A dispensing nozzle turns half a turn each way at up to 360°/s, and the controller must find its zero at start-up. This part rides on the nozzle's spindle and interrupts a slotted optical sensor once a turn.

Datum: the spindle's axis.
- The spindle is 12 mm in diameter, with one flat 5.5 mm from the axis. The sensor lies at 90° to the flat's direction.
- The part is clamped between a pulley hub of 21 mm diameter and a locknut 18 mm across flats.
- The sensor's slot is 3.5 mm wide, measured along the spindle. Its prongs reach from 29.5 mm radius inward to 19.5 mm and are 6 mm wide. The slot's middle is 0.5 mm from the hub's face.

Nothing else stands within 27 mm radius. Glue vapour and the odd drip are possible. 300 a year.

Only a narrow tab may enter the sensor, and it must keep its angle to the spindle. I cut both from one flat piece of 1 mm stainless 304 by laser; it won't rust, and no bend is needed. In the 3.5 mm slot, 1 mm leaves 1.25 mm on each side.

A 22 mm disc gives the hub and the locknut a full seat and stays 8.5 mm clear of the prongs. The tab is 8 mm wide, more than the prongs' 6 mm, and reaches 26 mm radius: 6.5 mm into the slot, with 3.5 mm left to its base.

The hole is D-shaped, with 0.1 mm of play on the round and on the flat. The flat sets the angle at assembly, and the nut's clamping then holds it. The tab's corners have a 1.5 mm radius.

CAD program (build123d, mm):

```python
"""Vane."""

from build123d import *

W_BEARING = (12, 24, 6)
SPINDLE_FLAT = (5.5, -39, -23.5)
VANE_T = 1
VANE_D = 22
VANE_R = 26
VANE_W = 8


def patch(us, vs, mode=Mode.ADD):
    """A rectangle of a sketch between two values on each axis."""
    with Locations((sum(us) / 2, sum(vs) / 2)):
        Rectangle(abs(us[1] - us[0]), abs(vs[1] - vs[0]), mode=mode)


def half(size):
    return (-size / 2, size / 2)


def vane_hole():
    """Keyed to the spindle's flat."""
    with BuildSketch(mode=Mode.PRIVATE) as hole:
        Circle(W_BEARING[0] / 2 + 0.1)
        patch((SPINDLE_FLAT[0] + 0.1, VANE_D), half(VANE_D), Mode.SUBTRACT)
    return hole.sketch


with BuildPart() as vane:
    with BuildSketch() as blank:
        Circle(VANE_D / 2)
        patch(half(VANE_W), (0, VANE_R))
        fillet([v for v in blank.vertices() if v.Y > 1], 1.5)
        add(vane_hole(), mode=Mode.SUBTRACT)
    extrude(amount=VANE_T)

result = vane.part
```
